- Drum that brakes a film roller, so that stretch film comes off tight.
- Datum: the brake shoe's axis, which crosses the drum's axis at z = 0.
- Shaft: 14.99 mm, upright, ends at z = 29, with a hole for a 4 mm cross pin at z = 25.
- Shoe: round lining, 28 mm across, pressed radially at 32 mm from the shaft's axis with up to 420 N; friction about 0.3.
- Cooling disc: lies on the drum at z = 19, held by three M4 screws on a 46 mm circle; its bore is 29.
- Room: z = -17 to 30.5.
- About 410 rpm and 173 W of heat while wrapping, a minute or so at a time.
- 200 a year.

The drum must take heat faster than it can shed it, so it is solid steel: 64 mm across and 34 high, about 0.85 kg. A minute at 173 W is 10.4 kJ, which warms it by some 26 K even with no cooling. The disc on top then carries the heat away between loads.

The rim runs from z = -15 to 19, so the 28 mm lining stays wholly on it. Above is a 28 mm hub that centres the disc and takes the cross pin. Torque is 0.3 x 420 N x 32 mm = 4 N m, or 270 N on each side of the pin.

The M4 threads are blind, 8 mm deep. C45 is turned, bored, cross-drilled and tapped, then blackened, so that no thick coating lies under the lining.

The model, in CadQuery:

```python
"""Brake drum."""

import math
import cadquery as cq

PITCH = {3: 0.5, 4: 0.7, 5: 0.8, 6: 1, 8: 1.25, 10: 1.5, 12: 1.75, 16: 2}
LEAD_IN = 0.5


def sin(angle):
    return math.sin(math.radians(angle))


def cos(angle):
    return math.cos(math.radians(angle))


def polar(radius, angle):
    return radius * cos(angle), radius * sin(angle)


JOURNAL_D = 15
BRAKE_S = 350
DRUM_D = 64
DRUM_TOP = 19
DRUM_PIN_S = 375
DRUM_PIN_D = 4
FIN_THREAD = 8
FIN_SCREWS = [polar(23, a) for a in range(0, 360, 120)]

DRUM_BOTTOM = -15
HUB_D = 28
PIN_Z = DRUM_PIN_S - BRAKE_S
HUB_TOP = PIN_Z + 4


def tapped(d, depth):
    """A blind thread, and the tap drill's hole beyond it."""
    drill = round(d - PITCH[d], 1)
    end = depth + 3 * PITCH[d]
    return (
        cq.Workplane("XZ")
        .polyline([
            (0, 0),
            (d / 2, 0),
            (d / 2, -depth),
            (drill / 2, -depth),
            (drill / 2, -end),
            (0, -end - 0.3 * drill),
        ])
        .close()
        .revolve(360, (0, 0, 0), (0, 1, 0))
    )


# Half section of the drum, with a lead-in at each outer edge and at both ends of the bore
drum = (
    cq.Workplane("XZ")
    .polyline([
        (JOURNAL_D / 2 + LEAD_IN, DRUM_BOTTOM),
        (DRUM_D / 2 - LEAD_IN, DRUM_BOTTOM),
        (DRUM_D / 2, DRUM_BOTTOM + LEAD_IN),
        (DRUM_D / 2, DRUM_TOP - LEAD_IN),
        (DRUM_D / 2 - LEAD_IN, DRUM_TOP),
        (HUB_D / 2, DRUM_TOP),
        (HUB_D / 2, HUB_TOP - LEAD_IN),
        (HUB_D / 2 - LEAD_IN, HUB_TOP),
        (JOURNAL_D / 2 + LEAD_IN, HUB_TOP),
        (JOURNAL_D / 2, HUB_TOP - LEAD_IN),
        (JOURNAL_D / 2, DRUM_BOTTOM + LEAD_IN),
    ])
    .close()
    .revolve(360, (0, 0, 0), (0, 1, 0))
)

# Pin hole across the hub
drum = drum.cut(
    cq.Workplane("XZ", origin=(0, 0, PIN_Z)).circle(DRUM_PIN_D / 2).extrude(DRUM_D / 2, both=True)
)

for x, y in FIN_SCREWS:
    drum = drum.cut(tapped(4, FIN_THREAD).translate((x, y, DRUM_TOP)))

result = drum
```
